This small plate closes a cable doorway in the terminal cover of an indoor transformer until the fitter opens a hole in it for a cable up to 16 mm thick. The doorway is 29.9 mm wide at its foot and 31.2 mm high, with 2.5 mm top corners, and narrows by half a degree a side. A groove 2.1 mm wide follows its sides and top, 32.3 mm across and 32.4 mm high. Measured from the groove's mid-plane, the cover's inner wall is 2.7 mm in and the frame's face 2.8 mm out. Two lugs at the foot, 3.5 mm high and starting 1.1 mm outside that plane, reach 1 mm into the doorway; above a height of 1 mm they slope back into the jambs, at 25 degrees from upright. The plate is pushed up from below by hand and must stay put; 6,000 are needed a year.

It should snap in, hold, and break only where intended. Flame-retardant ABS suits that, injection moulded and parted at the front of the tongue.

The face is 29 x 31 mm, 0.45 mm clear of the jambs at the foot. A 1.2 mm tongue round the sides and top runs in the groove and keeps the plate from being pushed in or out. The plate is 4.8 mm thick overall, from the cover's inner wall to just inside the frame's face, but cored from behind to 1.5 mm walls so that it cools evenly.

Notches 2 mm wide and 3.5 mm high in the lower corners let the lugs spring in once the plate is up, and the lugs then hold it there.

The knockout leaves a 22 mm hole, ample for a 16 mm cable. A slot 1.7 mm wide surrounds it, crossed by four bridges 2 mm wide and thinned to 0.7 mm, so they give way before the face does.

The model, in build123d:

```python
"""Entry plate. Lies on its back, face up: z = 0 is at the cover's inner wall, 2.7 mm behind the groove's mid-plane."""

from build123d import *

WIDTH = 148
CORNER = 24
LEDGE_W = WIDTH - 2 * CORNER
WALL = 2
DRAFT = 1
ENTRY_W = 29
ENTRY_H = 31
ENTRY_R = 2.5
ENTRY_WALL = 1.5
TONGUE, TONGUE_Y, NOTCH_W, NOTCH_H = 1.2, LEDGE_W / 2 + 0.7, 2, 3.5
ENTRY_Y = LEDGE_W / 2 - WALL
ENTRY_T = TONGUE_Y - ENTRY_Y + TONGUE / 2 + ENTRY_WALL
KNOCKOUT_D, KNOCKOUT_Z, KNOCKOUT_GAP, BRIDGE, BRIDGE_T = 22, 16.5, 1.7, 2, 0.7
UP = (Align.CENTER, Align.CENTER, Align.MIN)


def knockout_groove():
    with BuildPart() as groove:  # thins the bridges from behind
        with BuildSketch(), Locations((0, KNOCKOUT_Z)):
            Circle(KNOCKOUT_D / 2)
            Circle(KNOCKOUT_D / 2 - KNOCKOUT_GAP, mode=Mode.SUBTRACT)
        extrude(amount=ENTRY_T - BRIDGE_T)
    return groove.part


with BuildPart() as plate:
    with BuildSketch() as face:
        Rectangle(ENTRY_W, ENTRY_H, align=UP[1:])
        fillet(face.vertices().group_by(Axis.Y)[-1], ENTRY_R)
    extrude(amount=ENTRY_T)
    with BuildSketch(Plane.XY.offset(TONGUE_Y - ENTRY_Y)) as tongue:
        Rectangle(ENTRY_W + 2 * TONGUE, ENTRY_H + TONGUE, align=UP[1:])
        fillet(tongue.vertices().group_by(Axis.Y)[-1], ENTRY_R + TONGUE)
    extrude(amount=TONGUE / 2, both=True)
    with GridLocations(ENTRY_W, 0, 2, 1):
        Box(2 * NOTCH_W, 2 * NOTCH_H, ENTRY_T, align=UP, mode=Mode.SUBTRACT)
    with BuildSketch():  # cored from behind
        add(plate.faces().sort_by(Axis.Z)[0])
        offset(amount=-ENTRY_WALL, kind=Kind.INTERSECTION)
    extrude(amount=ENTRY_T - ENTRY_WALL, taper=DRAFT, mode=Mode.SUBTRACT)
    with BuildSketch(), Locations((0, KNOCKOUT_Z)):  # knockout on four bridges
        Circle(KNOCKOUT_D / 2)
        Circle(KNOCKOUT_D / 2 - KNOCKOUT_GAP, mode=Mode.SUBTRACT)
        Rectangle(BRIDGE, ENTRY_W, mode=Mode.SUBTRACT)
        Rectangle(ENTRY_W, BRIDGE, mode=Mode.SUBTRACT)
    extrude(amount=ENTRY_T, mode=Mode.SUBTRACT)
    add(knockout_groove(), mode=Mode.SUBTRACT)

result = plate.part
```
